A flexible leader, 250 to 400 mm long, joins a pool cleaner to its hose string and also keeps a free-turning guard ring on the cleaner. Measured from the leader's lower end, the cleaner's socket widens from 41 to 41.6 mm, has two opposite windows 12.6 mm wide at 18.5 to 24 mm, entered with a 45 degree turn, and ends in a seat 43.8 mm across at 32.4 mm. The ring's lip has a 44.4 mm bore and lies just below that seat. The upper end must take a male cuff about 41 mm across, with two lugs out to 43.8 mm and the same turn. Suction reaches 0.4 bar in water at 35 °C, bends go down to 0.4 m radius, a pull may reach 60 N, and the bore must be at least 30 mm. Make 60,000 a year.

Thin, hollow and corrugated means blow moulding, and LDPE gives the bend without cracking. The leader is 302 mm long and 44 mm across its ridges. Its 44 ridges, at a pitch of 5.2 mm and with folds 4.2 mm deep, let a 0.75 mm wall bend easily yet resist suction; the bore stays at 34 mm. I expect collapse near 1 bar when warm, which needs a test.

The lower cuff has a 0.9 mm wall, two rings that grip the socket by 0.3 mm, and two lugs for the windows. Above them a hollow flange, 48.8 mm across, lands on the seat and overlaps the ring's lip, which keeps the ring on. At 60 N the lugs bear on about 21 mm², or 2.9 MPa, the weakest point in warm water.

The upper cuff is a tapered socket. Two L-shaped channels blown into its wall take the next lugs, each with a ridge to click over.

The model, in FreeCAD:

```python
"""Hose: the leader, upright along +z. Stations are heights z; the lower end lies at station 273, so take off 273 to measure from there."""

import math
import FreeCAD as App
import Part
from FreeCAD import Vector

COLLAR_Z = 202.5
SLEEVE_TOP = 302
HUB_TOP = 305
HOSE_SEAT = HUB_TOP + 0.4
CONNECTOR_BORE = [(18.62, COLLAR_Z), (19, 244), (20.3, 251), (20.8, SLEEVE_TOP - 2), (20.85, HOSE_SEAT - 0.8), (21.15, HOSE_SEAT)]
LOCK_WINDOW, LOCK_TURN = (12.6, 291.5, 297), -45  # the hose's twist lock: width, stations; degrees to unlock
LOCK_WAY = [[(19, -21)], [(22.05, -13), (22.05, 0), (22.05, 13)], [(21.45, 19), (21.45, 24.5), (21.45, 30)], [(19, 30)]]  # radius, degrees: a lug's way in, and the ridge it clicks over
HOSE_D, HOSE_PITCH, HOSE_RIDGES = 44, 5.2, 44
HOSE_WAVE, HOSE_FLANK, HOSE_WALL, CUFF_WALL = 4.2, 5, 0.75, 0.9  # the folds' depth and lean; the melt lies thinner in them than in the cuffs
HOSE_START, CUFF_LENGTH = 273, 36
CUFF_RINGS, CUFF_GRIP = (279, 286), 0.3
CUFF_LUG = [(15, 291.4), (19.9, 291.8), (21.9, 293.2), (21.9, 296.6), (15, 297)]
CUFF_LUG_PLAN = [(0.6, -25), (10.6, -15), (10.6, 15), (0.6, 25)]
CUFF_FLANGE = (24.4, HOSE_SEAT, HOSE_SEAT + 4)  # radius, stations: it keeps the guard ring on
HOSE_FOLDS = CUFF_FLANGE[2] + 1.2  # station of the first trough
HOSE_END = HOSE_FOLDS + HOSE_RIDGES * HOSE_PITCH + CUFF_LENGTH
CUFF_CHANNEL = [*LOCK_WAY[:2], [(21.45, 19), (21.45, 22.5), (21.45, 26)], [(22.05, 32), (22.05, 45), (22.05, 58)], [(19, 66)]]  # radius, degrees
CUFF_LAND = [[(27, 4)], [(19, 21)], [(12, 75)], [(32, 75)], [(36, 40)]]


def outline(runs, grow=0.0):
    """A closed wire: a curve through each run of points, straight between runs; grown outward."""
    ring = [Vector(x, y, 0) for run in runs for x, y in run]
    hand = math.copysign(1, sum(a.cross(b).z for a, b in zip(ring, ring[1:] + ring[:1])))
    moved = {}
    for a, b, c in zip(ring[-1:] + ring, ring, ring[1:] + ring[:1]):
        m, n = ((q - p).normalize().cross(Vector(0, 0, hand)) for p, q in ((a, b), (b, c)))
        moved[b.x, b.y] = b + (m + n) * (grow / max(1 + m.dot(n), 0.3))
    edges = []
    for run, after in zip(runs, runs[1:] + runs[:1]):
        points = [moved[p] for p in run]
        if len(run) > 1:
            curve = Part.BSplineCurve()
            curve.interpolate(points)
            edges.append(curve.toShape())
        edges.append(Part.LineSegment(points[-1], moved[after[0]]).toShape())
    return Part.Wire(edges)


def corners(points):
    return [[p] for p in points]


def both(runs):
    """The right half of an outline with its mirror image."""
    return runs + [[(-x, y) for x, y in run[::-1]] for run in runs[::-1]]


def prism(runs, low, high, grow=0.0):
    """An outline drawn up from one station to another."""
    face = Part.Face(outline(runs, grow))
    return face.translated(Vector(0, 0, low)).extrude(Vector(0, 0, high - low))


def turned(runs, grow=0.0):
    """An outline of (radius, station) turned about z."""
    wire = outline(runs, grow).rotated(Vector(0, 0, 0), Vector(1, 0, 0), 90)
    return Part.Face(wire).revolve(Vector(0, 0, 0), Vector(0, 0, 1), 360)


def polar(runs):
    """Runs of (radius, degrees from +y) as runs of (x, y)."""
    return [[(-r * math.sin(math.radians(a)), r * math.cos(math.radians(a))) for r, a in run] for run in runs]


def socket_r(station):
    """The radius of the cleaner's tapered socket at a station."""
    (r0, s0), (r1, s1) = CONNECTOR_BORE[2:4]
    return r0 + (r1 - r0) * (station - s0) / (s1 - s0)


def cuff_locks(grow, over):
    """The female cuff's two L-shaped channels, drawn at the stations of the lock in the cleaner's socket, then raised to the upper end."""
    _, low, high = LOCK_WINDOW
    mouth = HUB_TOP + over
    beyond = lambda inner, outer: corners([(10, inner), (30, outer), (30, mouth + 5), (10, mouth + 5)])
    channel = prism(polar(CUFF_CHANNEL), low - 5, mouth, grow).common(turned(beyond(low - 1, low + 1), grow))
    land = prism(polar(CUFF_LAND), low, mouth + 1, -grow).common(turned(beyond(high + 0.5, high - 0.7), -grow))
    lock = channel.cut(land).translated(Vector(0, 0, HOSE_END - HUB_TOP))
    return [lock.rotated(Vector(0, 0, 0), Vector(0, 0, 1), LOCK_TURN / 2 + side) for side in (0, 180)]


def hose_form(bore=False, over=0.0):
    """The hose's outside or its bore: a male cuff with two rings, two lugs and a flange, the folds, and a female cuff that takes the next section's male one."""
    inset, skin = (CUFF_WALL, HOSE_WALL) if bore else (0, 0)
    r, low, high = CUFF_FLANGE
    male = [(socket_r(s) + rise - inset, s + step) for s in CUFF_RINGS for rise, step in ((-0.6, -3), (CUFF_GRIP, -1), (CUFF_GRIP, 1), (-0.6, 3))]
    flange = [(20.3 - inset, low - 0.3 + 0.4 * inset), (20.6 - 0.4 * inset, low + inset), (r - 0.8 - 0.4 * inset, low + 0.1 + inset), (r - inset, (low + high) / 2), (r - 0.8 - 0.4 * inset, high - 0.2 - inset)]
    socket = [(socket_r(HOSE_START), HOSE_START - 1), (socket_r(HUB_TOP - 2), HUB_TOP - 2), (21.3, HUB_TOP), *[(21.3, HUB_TOP + over)] * (over > 0)]
    female = [(x + CUFF_WALL - inset, s + HOSE_END - HUB_TOP) for x, s in socket]
    sin, cos = math.sin(math.radians(HOSE_FLANK)), math.cos(math.radians(HOSE_FLANK))
    bend = (HOSE_PITCH / 2 * cos - HOSE_WAVE * sin) / (2 - 2 * sin)  # a fold's radius in the middle of the wall

    def fold(k):
        """Three points of a trough (even k) or a crest."""
        way = 1 if k % 2 else -1
        radius, tip, s = bend + way * (HOSE_WALL / 2 - skin), HOSE_D / 2 - skin - HOSE_WAVE * (way < 0), HOSE_FOLDS + k * HOSE_PITCH / 2
        side = tip - way * radius * (1 - sin)
        return [Vector(side, 0, s - radius * cos), Vector(tip, 0, s), Vector(side, 0, s + radius * cos)]

    folds = [fold(k) for k in range(2 * HOSE_RIDGES + 1)]
    cuffs = [*female, (0, HOSE_END + over), (0, HOSE_START - over), (19.7 - inset, HOSE_START - over), *male, *flange]
    edges = Part.makePolygon([folds[-1][2], *[Vector(x, 0, s) for x, s in cuffs], folds[0][0]]).Edges
    edges.append(Part.Arc(*folds[0]).toShape())
    for a, b in zip(folds, folds[1:]):
        edges.append(Part.LineSegment(a[2], b[0]).toShape())
        edges.append(Part.Arc(*b).toShape())
    form = Part.Face(Part.Wire(edges)).revolve(Vector(0, 0, 0), Vector(0, 0, 1), 360)
    lugs = turned(corners(CUFF_LUG), -inset).common(prism(both(corners(CUFF_LUG_PLAN)), HOSE_START, HUB_TOP, -inset))
    return form.multiFuse([lugs, *cuff_locks(CUFF_WALL - inset, over)]).removeSplitter()


hose = hose_form().cut(hose_form(True, 1))

result = hose
Part.show(result)
```
